The tray joins a toy car's power unit to its arched shell. 50,000 a year. Datum: x from the centre plane, y rearward from the battery bay's middle, z up from the battery case's rim.

- Shell: 37.4 wide with its peak at z -16 at y -38.5; 38 wide with its peak at z -18.5 at y 26; lower edge at z -44, where the widths are taken. Its sides stand almost straight for the lowest 18% of its height, and a half ellipse closes it above. It has three round cups, 5.4 across, with floors at z -22, at (0, -31) and (±6.5, 8). Flat-top screws, 2.6 x 8, come up through 1.5 floors.
- Battery case: 49 wide, from y -36.7 to 25.4. Four feet stand at z -14.2 at (±11.8, ±18), tapped by 2.3 x 7 screws from below. Its lid bosses and rear ledge overhang, down to z -6.2.
- Two 0.9 leads leave forward at x ±14.6.

Load: 70 N at z 40.3, along, across or down.

A sideways pull decides this part. It acts 62.3 above the cup floors, and the rear pegs are only 13 apart, so without help one screw would see 70 x 62.3 / 13 = 335 N. I estimate 44 MPa in the tray against 45 for ABS at yield, so it must be tested first.

Three pegs, 5.3 at the root, drop from the floor into the cups and take the side forces.

Skirts reach down to z -31.3 on both sides of the shell. Their end walls are cut as arches, 0.15 off its surface at the peak and up to 0.3 at the haunches, so that they share the load. A cove blends them into the floor.

The floor is 1.5 thick, with four 2.5 holes under the case's feet. The front wall rises to z 1.2, with a notch for each lead; further back the sides stop at z -7, under the case's overhang. All of it leaves a straight-pull mould.

The model, in CadQuery:

```python
"""Tray."""

import math
import cadquery as cq

DRAFT = 0.7  # degrees, on every moulded wall
SLOPE = math.tan(math.radians(DRAFT))
WALL = 1.5
CLEARANCE = 2.5
FLAT_PILOT = 2.05
WHEEL_D = 39
AXLE_Z = 1.8  # the axles above the body's lower edge; chassis heights count from that edge
SILL = WHEEL_D / 2 - AXLE_Z
HULL = [(-350.6, 0.7, 2), (-350, 1.3, 5), (-348.5, 2, 9), (-346, 2.8, 12.5), (-342, 4, 16), (-336, 5.7, 19.5),
        (-325, 8.7, 24), (-310, 12, 27.5), (-290, 14.7, 29.2), (-265, 16.8, 29.3), (-240, 18, 28.8), (-216, 18.7, 28),
        (-185, 19.2, 26.8), (-170, 19.2, 26.2), (-150, 19, 25.4), (-120, 18.7, 24.2), (-90, 18.2, 22.7), (-63, 17.8, 20.8),
        (-40, 16.7, 18), (-20, 14.9, 14.7), (-5, 12.2, 11.2), (3, 9.8, 8.8), (7, 7.7, 7.2), (9, 5.4, 5.9)]
SHOULDER = 0.18
UNIT_Y, UNIT_Z = -177.6, SILL + 44
CELL_PITCH = 11.8
CASE_W = 49
CASE_L = 50.8
SHELF_Y = -36.7
CASE_FEET = [(x * CELL_PITCH, y) for x in (-1, 1) for y in (-18, 18)]
TRAY_W, TRAY_FRONT, TRAY_BACK, TRAY_R = 52.6, -38.5, 27, 3
TRAY_BOTTOM, TRAY_SIDE, TRAY_TOP, TRAY_STEP = -15.7, -7, 1.2, -25
TRAY_FLOOR = TRAY_BOTTOM + WALL
SKIRT_W, SKIRT_BOTTOM, COVE = 38.8, -31.3, 3.8
LEAD_NOTCH_X, LEAD_NOTCH_W, LEAD_NOTCH_Z = 14.6, 3.6, -4.7
FIXINGS, FIXING_D, FIXING_Z = [(0, -31), (-6.5, 8), (6.5, 8)], 5.2, -22  # tray to body


def eased(rows, y):
    """The row at y, on smooth curves through the given rows that never overshoot them."""
    y = min(max(y, rows[0][0]), rows[-1][0])
    rates = [[(v - u) / (b[0] - a[0]) for u, v in zip(a, b)] for a, b in zip(rows, rows[1:])]
    slopes = [rates[0], *([2 * p * q / (p + q) if p * q > 0 else 0 for p, q in zip(a, b)] for a, b in zip(rates, rates[1:])), rates[-1]]
    k = min(sum(row[0] <= y for row in rows), len(rows) - 1) - 1
    h = rows[k + 1][0] - rows[k][0]
    t = (y - rows[k][0]) / h
    return [(1 - t) ** 2 * ((1 + 2 * t) * a + t * h * p) + t * t * ((3 - 2 * t) * b + (t - 1) * h * q)
            for a, b, p, q in zip(rows[k], rows[k + 1], slopes[k], slopes[k + 1])][1:]


def pilot(d, depth):
    """A drafted hole with a lead-in for a thread-forming screw, from z = 0 up to depth."""
    mouth = d / 2 + 0.04
    profile = [(0, 0), (mouth + 0.3, 0), (mouth, 0.3), (mouth - SLOPE * depth, depth), (0, depth)]
    return cq.Workplane("XZ").polyline(profile).close().revolve(360, (0, 0, 0), (0, 1, 0))


def wedge(left, right, base, top, length=400):
    """A long prism along x, from left to right at its base, that narrows by the draft toward top."""
    lean = SLOPE * abs(top - base)
    corners = [(left, base), (right, base), (right - lean, top), (left + lean, top)]
    return cq.Workplane("YZ", origin=(-length / 2, 0, 0)).polyline(corners).close().extrude(length)


def box_outline(z, width, front, back, front_r, back_r):
    outline = (
        cq.Sketch()
        .push([(0, (front + back) / 2)])
        .rect(width, back - front)
        .reset()
        .vertices("<Y")
        .fillet(front_r)
        .reset()
        .vertices(">Y")
        .fillet(back_r)
        .reset()
    )
    return cq.Workplane("XY", origin=(0, 0, z)).placeSketch(outline)


half, drop = SKIRT_W / 2, TRAY_BOTTOM - SKIRT_BOTTOM
saddle = (
    cq.Workplane("XZ", origin=(0, 50, 0))
    .moveTo(half + COVE, TRAY_BOTTOM)
    .radiusArc((half, TRAY_BOTTOM - COVE), -COVE * 1.03)
    .lineTo(half - SLOPE * drop, SKIRT_BOTTOM)
    .lineTo(-half + SLOPE * drop, SKIRT_BOTTOM)
    .lineTo(-half, TRAY_BOTTOM - COVE)
    .radiusArc((-half - COVE, TRAY_BOTTOM), -COVE * 1.03)
    .close()
    .extrude(100)
    .intersect(wedge(TRAY_FRONT, TRAY_BACK - 1, TRAY_BOTTOM, SKIRT_BOTTOM - 1))
    .cut(
        box_outline(SKIRT_BOTTOM, SKIRT_W - 2 * WALL + 0.1, TRAY_FRONT + WALL, TRAY_BACK - 1 - WALL, 0.6, 0.6)
        .extrude(drop, taper=DRAFT)
    )
)
for y in (TRAY_FRONT, TRAY_BACK - 1 - WALL):  # arches that follow the body
    width, crown = eased(HULL, UNIT_Y + y)
    saddle = saddle.cut(
        cq.Workplane("XZ", origin=(0, y, SILL - UNIT_Z + SHOULDER * crown))
        .ellipse(width - 0.15, (1 - SHOULDER) * crown + 0.15)
        .extrude(4, both=True)
    )

step = (
    cq.Workplane("YZ", origin=(-TRAY_W, 0, 0))
    .polyline([(TRAY_STEP, TRAY_SIDE), (40, TRAY_SIDE), (40, 5), (TRAY_STEP - 0.5, 5)])
    .close()
    .extrude(2 * TRAY_W)
    .edges(cq.selectors.NearestToPointSelector((0, TRAY_STEP, TRAY_SIDE)))
    .fillet(1)
)

mouth = (LEAD_NOTCH_W + 0.2) / 2
foot = mouth - 8 / math.tan(math.radians(88.5))
notch = (
    cq.Workplane("XZ", origin=(LEAD_NOTCH_X, TRAY_FRONT + 3, LEAD_NOTCH_Z))
    .polyline([(-foot, 0), (foot, 0), (mouth, 8), (-mouth, 8)])
    .close()
    .extrude(6)
    .edges("|Y and <Z")
    .fillet(1.4)
)

tray = (
    box_outline(TRAY_BOTTOM, TRAY_W, TRAY_FRONT, TRAY_BACK, TRAY_R, 1.8)
    .extrude(TRAY_TOP - TRAY_BOTTOM, taper=DRAFT)
    .cut(
        box_outline(TRAY_TOP, CASE_W + 0.5, SHELF_Y - 0.25, CASE_L / 2 + 0.3, TRAY_R - WALL, 0.6)
        .extrude(TRAY_FLOOR - TRAY_TOP, taper=DRAFT)
    )
    .cut(step)
    .cut(notch)
    .cut(notch.mirror("YZ"))
)

outside = [
    face for face in tray.faces().vals()
    if abs(face.normalAt().z - math.sin(math.radians(DRAFT))) < 0.002
    and face.normalAt().dot(face.Center() - cq.Vector(0, -6, 0)) > 15
]
edges = [edge for face in outside for edge in face.Edges()]
rim = [
    edge for edge in edges
    if sum(edge.isSame(other) for other in edges) == 1 and edge.Center().z > TRAY_BOTTOM + 1
]
tray = tray.newObject(rim).fillet(0.4)  # the rim

tray = tray.union(saddle).union(
    cq.Workplane("XY", origin=(0, 0, TRAY_BOTTOM))
    .pushPoints(FIXINGS)
    .circle((FIXING_D + 0.1) / 2)
    .extrude(FIXING_Z - TRAY_BOTTOM, taper=DRAFT)
)
for x, y in FIXINGS:
    tray = tray.cut(pilot(FLAT_PILOT, TRAY_FLOOR - FIXING_Z).translate((x, y, FIXING_Z)))
tray = tray.cut(
    cq.Workplane("XY", origin=(0, 0, TRAY_BOTTOM))
    .pushPoints(CASE_FEET)
    .circle(CLEARANCE / 2)
    .extrude(WALL)
)

result = tray
```
